This lid closes the elbow end of a hollow robot arm that works in high vacuum over wafers. A belt and bearings run beneath it, and their particles should stay inside. Datum: the elbow's axis and the arm's top face, with the shoulder toward −x.

- The arm's end is round, 32 mm radius about the axis. Its straight sides run on, tangent to a 58 mm radius 200 mm away.
- The lid's seat is a step in the arm's walls, 4 mm below the datum, starting at x −29 mm. Another cover begins there.
- M3 threads in the step: (−24.5, ±30.5) and (27, 0) mm.
- A hub 44 mm across turns in the middle and rises through the lid.
- The forearm sweeps 1.5 mm above the datum.
- No load but its own weight.
- 100 a year.

With the forearm only 1.5 mm overhead, nothing may stand proud. The lid is therefore 4 mm thick, flush with the arm's top, and its three M3 screws are countersunk; a button head would be 1.65 mm high and touch.

It is milled from 6061 plate, like a slice of the arm's own outline, so the outer wall runs on without a step. The straight edge stops 0.2 mm short of the end of its seat, so the lid drops in without fitting.

The hole is 45 mm, which leaves 0.5 mm round the turning hub. That narrow ring, 4 mm deep, holds back particles from belt and bearings, and nothing rubs in it. The end screw sits 27 mm from the axis. Its head leaves about 1.1 mm of metal to the hole and 1.6 mm to the outer edge, enough for a lid that carries no load.

CAD program (FreeCAD, mm):

```python
"""Elbow plate. The origin lies on the elbow's axis in the lid's underside, 4 mm below the arm's top face."""

import math
import FreeCAD as App
import Part
from FreeCAD import Vector

LINK = 200
CLEARANCE = {2: 2.4, 2.5: 2.9, 3: 3.4, 4: 4.5, 5: 5.5, 6: 6.6}
SHOULDER_R = 58
ELBOW_R = 32
ELBOW_PLATE_X = 171
ELBOW_PLATE_T = 4
ARM_SCREW_INSET = 5
ELBOW_SCREW_AT = 170
ELBOW_HUB_D = 44


def along(r0, r1, stations, inset):
    """Points along both straight flanks of a link."""
    nx = (r0 - r1) / LINK
    ny = math.sqrt(1 - nx * nx)
    return [Vector((r0 - inset) * nx + s * ny, side * ((r0 - inset) * ny - s * nx), 0) for s in stations for side in (-1, 1)]


ELBOW_PLATE_SCREWS = along(SHOULDER_R, ELBOW_R, [ELBOW_SCREW_AT], ARM_SCREW_INSET) + [Vector(LINK + ELBOW_R - ARM_SCREW_INSET, 0, 0)]


def countersunk(screw, length):
    """For a head to ISO 10642."""
    head, d = 2.24 * screw, CLEARANCE[screw]
    depth = (head - d) / 2
    down = Vector(0, 0, -1)
    cone = Part.makeCone(head / 2, d / 2, depth, Vector(0, 0, 0), down)
    return cone.fuse(Part.makeCylinder(d / 2, length - depth, Vector(0, 0, -depth), down))


def link_outline(r0, r1):
    """Two round ends, LINK apart, and their tangents."""
    reach = math.sqrt(LINK**2 - (r0 - r1) ** 2)
    a, b = along(r0, r1, [0], 0)
    c, d = along(r0, r1, [reach], 0)
    return Part.Face(Part.Wire([
        Part.Arc(b, Vector(-r0, 0, 0), a).toShape(),
        Part.LineSegment(a, c).toShape(),
        Part.Arc(c, Vector(LINK + r1, 0, 0), d).toShape(),
        Part.LineSegment(d, b).toShape(),
    ]))


plate = link_outline(SHOULDER_R, ELBOW_R).translated(Vector(-LINK, 0, 0)).extrude(Vector(0, 0, ELBOW_PLATE_T))
plate = plate.common(Part.makeBox(LINK, 4 * SHOULDER_R, 3 * ELBOW_PLATE_T, Vector(ELBOW_PLATE_X + 0.2 - LINK, -2 * SHOULDER_R, -ELBOW_PLATE_T)))
plate = plate.cut(Part.makeCylinder((ELBOW_HUB_D + 1) / 2, ELBOW_PLATE_T))
for p in ELBOW_PLATE_SCREWS:
    plate = plate.cut(countersunk(3, ELBOW_PLATE_T).translated(p + Vector(-LINK, 0, ELBOW_PLATE_T)))

result = plate
Part.show(result)
```
